Rain and dust must be kept off the ratchet and pawls of a portable hand chain hoist by a cover on its side plate, which is a rounded shield 207 mm wide and 229 mm high. From the drive axis, 12 mm stays stand at (±87.5, 66) and (0, -110), each with an 18 mm sleeve that presses on the cover when its nut is tightened to 30 N m, and 8 mm chain guide journals pass at (±88, 39). Measured from the plate, the pawl gear reaches 20.25 mm high and 73 mm out from the axis, while the hand wheel's rim turns at 24.5 mm and comes 2 mm nearer as the brake wears; the wheel's 80 mm brake boss must reach in through the middle, and 3,000 covers are needed a year.

Between the pawl pins at 20.25 mm and the worn-in wheel at 22.5 mm there are only 2.25 mm for the cover and both its gaps. That decides the sheet: 1 mm of DC01 leaves 0.55 mm inside and 0.7 mm outside.

The cover's main load is the clamping of the stays, so it is one deep-drawn pressing, pierced afterwards. The dome is 162 mm across, which leaves about 7 mm round the pawls. Its edges have outside radii of 5 mm at the top and 4 mm at the foot, several times the sheet's thickness, as drawing needs.

The flange follows the plate's outline and lies flat on it, so the sleeves clamp it without bending it. Its holes are 12.6 mm for the stays and 8.4 mm for the guides.

The middle opening is 84 mm, about 2 mm clear of the turning boss all round. It shields by overlap and does not seal.

CAD program (CadQuery, mm):

```python
"""Brake cover. z is the drive axis; the plate's outer face lies at z = -32, and the cover rises from it toward -z."""

import cadquery as cq

INSIDE, PLATE_T = 26, 6
OUTSIDE = INSIDE + PLATE_T
SHIELD = [(0, 125, 205), (-104, 76, 16), (-99.5, -53, 120), (0, -130, 16), (99.5, -53, 120), (104, 76, 16)]
STAYS = [(-87.5, 66), (87.5, 66), (0, -110)]
STAY_THREAD = 12
DISC_D = 80
HAND_GUIDES = [(88, 39), (-88, 39)]
GUIDE_JOURNAL = 8
BRAKE_COVER_T, BRAKE_COVER_Z, BRAKE_COVER_D = 1, -53.8, 162


def rounded(corners):
    """A face with corners (x, y, radius)."""
    face = cq.Sketch().polygon([corner[:2] for corner in corners + corners[:1]])
    for x, y, radius in corners:
        if radius:
            face = face.reset().vertices(cq.selectors.NearestToPointSelector((x, y, 0))).fillet(radius)
    return face.reset()


GUIDE_HOLES = (GUIDE_JOURNAL + 0.4, HAND_GUIDES)
COVER_HOLE = STAY_THREAD + 0.6


def brake_cover_form(depth):
    foot, top, r = -OUTSIDE - BRAKE_COVER_T + depth, BRAKE_COVER_Z + depth, BRAKE_COVER_D / 2 - depth
    profile = rounded([(0, top, 0), (r, top, 5 - depth), (r, foot, 4 + depth), (160, foot, 0), (160, foot + 20, 0), (0, foot + 20, 0)])
    return cq.Workplane("XZ").placeSketch(profile).revolve(360, (0, 0), (0, 1))


BRAKE_COVER_HOLES = [(COVER_HOLE, STAYS), (DISC_D + 4, [(0, 0)]), GUIDE_HOLES]
outer = brake_cover_form(0)
inner = brake_cover_form(BRAKE_COVER_T)

cover = cq.Workplane("XY").placeSketch(rounded(SHIELD)).extrude(-120).intersect(outer).cut(inner)
for diameter, places in BRAKE_COVER_HOLES:
    cover = cover.cut(cq.Workplane("XY").pushPoints(places).circle(diameter / 2).extrude(-120))

result = cover
```
